Between motor pinion and driven gear of a rotary table runs an idler gear. It needs a fixed axle, held from one side only. Forty a year.

All positions are in mm along the axle, from the idler's face on the housing side toward the motor.

- **Idler's bearings:** two ball bearings 12 × 28 × 8, side by side from 0 to 16. They must stay in place on the axle.
- **Gear's inner lip:** 24 mm bore, from 16 to 17.5; it turns.
- **Carrying wall:** cast iron, from 19 to 35, with a 10 H6 bore. The motor's flange partly covers the far side, so nothing may stand out there.
- **Housing:** a flat iron face at -15, with nothing to hold the axle.
- **Load:** each mesh gives 400 N round the pitch circle at the motor's peak. Together they push the axle sideways with up to 0.75 kN, at 7.5 mm.
- **Surroundings:** splashed oil; the idler turns at 2000 rpm.

Held at one end, the pin bends most where it enters the wall. The load acts 11.5 mm from there, and the shank is 10 mm across: 32 × 750 × 11.5 / (π × 10³) = 88 MPa. That is modest for 42CrMo4 as sold, so it needs no heat treatment.

The shank is 0.015 oversize and pressed 14 mm deep, which leaves 2 mm of the wall's bore empty on the motor side. A 16 mm collar stops it against the wall and is also the bearings' shoulder. It stays 4 mm clear of the gear's turning lip.

A circlip groove at the other end keeps the bearings on their 12 mm seat. Beyond it a 10 mm nose runs on to within 0.5 of the housing. If the press fit ever slipped, the pin could creep only that far.

The pin is turned from bar. Bearing seat and shank are ground between centres, because any error between them would shift the idler in its two meshes.

The part in OpenSCAD (millimetres):

```openscad
// Idler pin.

$fn = 96;

CENTRE_DEPTH = 3;
EDGE = 0.5;
GEAR_BEARING = [12, 28, 8];
CIRCLIPS = [[12, 11.5], [14, 13.4], [17, 16.2]];  // shaft diameter, groove diameter
CIRCLIP_SLOT = 1.1;
HOUSING_X1 = 316;
CASE_T = 50;
CASE_X1 = HOUSING_X1 + CASE_T;
CASE_WALL = 16;
MOTOR_SHAFT_L = 35;
GEAR_X = CASE_X1 - MOTOR_SHAFT_L;
IDLER_COLLAR_D = 16;
IDLER_SHANK_D = 10;
IDLER_SHANK_L = 14;
IDLER_PRESS = 0.015;
IDLER_LAND = 3;
IDLER_NOSE_D = 10;
IDLER_NOSE_L = GEAR_X - HOUSING_X1 - 0.5;  // the pin ends just short of the housing, which keeps it in

IDLER_SEAT_L = 2 * GEAR_BEARING[2];

seat_d = GEAR_BEARING[0];
wall = CASE_X1 - CASE_WALL - GEAR_X;

nose_r = IDLER_NOSE_D / 2;
seat_r = seat_d / 2;
groove_r = lookup(seat_d, CIRCLIPS) / 2;
collar_r = IDLER_COLLAR_D / 2;
shank_r = (IDLER_SHANK_D + IDLER_PRESS) / 2;
centre_r = CENTRE_DEPTH * tan(30);
end = wall + IDLER_SHANK_L;

// Half the section, with the centre holes in both ends: the shaft is ground between centres.
module section() {
    polygon([
        [0, -IDLER_NOSE_L + CENTRE_DEPTH],
        [centre_r, -IDLER_NOSE_L],
        // nose
        [nose_r - EDGE, -IDLER_NOSE_L],
        [nose_r, -IDLER_NOSE_L + EDGE],
        [nose_r, -IDLER_LAND],
        // land and circlip groove
        [seat_r - EDGE, -IDLER_LAND],
        [seat_r, -IDLER_LAND + EDGE],
        [seat_r, -CIRCLIP_SLOT],
        [groove_r, -CIRCLIP_SLOT],
        [groove_r, 0],
        // bearing seat
        [seat_r, 0],
        [seat_r, IDLER_SEAT_L],
        // collar
        [collar_r, IDLER_SEAT_L],
        [collar_r, wall],
        // shank
        [shank_r, wall],
        [shank_r, end - EDGE],
        [shank_r - EDGE, end],
        [centre_r, end],
        [0, end - CENTRE_DEPTH]
    ]);
}

rotate_extrude() section();
```
